Design the guide shaft for a small slider that leans a machine's mast. Two of them lie side by side in a welded steel box.

- Each carries one linear ball bush for 20 mm shaft, 96 mm long, which travels 75 mm.
- The box's end plates are 12 mm thick, with inner faces nominally 216 mm apart. The box is welded and painted, so expect that to vary by some tenths.
- Each plate has a 9 mm hole on the shaft's axis. The shaft is lowered in from above with its bush already on.
- Load: up to 2.3 kN across the shaft, anywhere in the travel.
- It must not turn loose under hammering.
- 200 a year.

Ball bushes need a hard, ground track, so I start from bought induction-hardened 20 mm shaft and cut it to length with an abrasive wheel, since its skin is too hard for a common saw. Only the ends need work: the chamfers are ground, and the softer core is drilled and tapped.

The shaft is 215 mm long for a 216 mm box. It drops in freely, and a shim ring picked at assembly fills what the weld has left at one end. The end plates are then clamped without being bent inward.

Each end has an M8 thread 18 mm deep, drilled to 23 mm. An M8 x 25 screw through the 12 mm plate uses 13 mm of it, or 12 mm at the shimmed end. Both screws are set with thread locker, so that hammering doesn't turn them loose. A 0.5 mm chamfer leads the shaft into the bush.

Taken as simply supported, 2.3 kN at mid-span gives 124 N m and 157 MPa, and the shaft sags about 0.3 mm.

The part in build123d (millimetres):

```python
"""Tilt shaft."""

from build123d import *

X, Y, Z = Vector(1, 0, 0), Vector(0, 1, 0), Vector(0, 0, 1)
UP = (Align.CENTER, Align.CENTER, Align.MIN)
PITCH = {4: 0.7, 5: 0.8, 6: 1, 8: 1.25, 10: 1.5, 12: 1.75}
TAP_DEEP = {5: 12, 6: 13, 8: 18, 10: 22}  # of blind holes
SC20L = dict(shaft=20, h=21, w=54, long=96, tall=41, wing=35, bush=32, holes=(40, 70), thread=6, deep=12, through=5.2)
LEAD_IN = 0.5  # of the guide shafts, for their bushes' seals
SLIDER_X = -170
TILT = (-50, 25)
TILT_STOP = (45, 30)
TILT_X = (SLIDER_X + TILT[0] - SC20L["long"] / 2, SLIDER_X + TILT[1] + SC20L["long"] / 2 + TILT_STOP[0])  # between the end plates
TILT_SHIM = (8.1, 14, 1)  # DIN 988, 8 x 14, at each shaft's front end; its thickness is picked to fill the welded and painted box
TILT_SHAFT_L = TILT_X[1] - TILT_X[0] - TILT_SHIM[2]


def at(point, up=Z, right=None):
    """The place whose z points along up and whose x points along right."""
    up = Vector(up)
    return Location(Plane(Vector(point), right if right is not None else Y if abs(up.X) > 0.99 else X, up))


def turned(points):
    """A solid of revolution about z from its half section (radius, z)."""
    with BuildPart() as piece:
        with BuildSketch(Plane.XZ):
            with BuildLine():
                Polyline(*points, close=True)
            make_face()
        revolve(axis=Axis.Z)
    return piece.part


def tapped(d, deep):
    """The room of a blind tapped hole under z = 0, drilled four pitches deeper than its thread."""
    core, drilled = (d - PITCH[d]) / 2, deep + 4 * PITCH[d]
    return turned([(0, 0), (d / 2, 0), (d / 2, -deep), (core, -deep), (core, -drilled), (0, -drilled - 0.6 * core)])


with BuildPart() as shaft:
    Cylinder(SC20L["shaft"] / 2, TILT_SHAFT_L, align=UP)
    chamfer(shaft.edges().filter_by(GeomType.CIRCLE), LEAD_IN)
    with Locations(at((0, 0, 0), -Z), (0, 0, TILT_SHAFT_L)):
        add(tapped(8, TAP_DEEP[8]), mode=Mode.SUBTRACT)

result = shaft.part
```
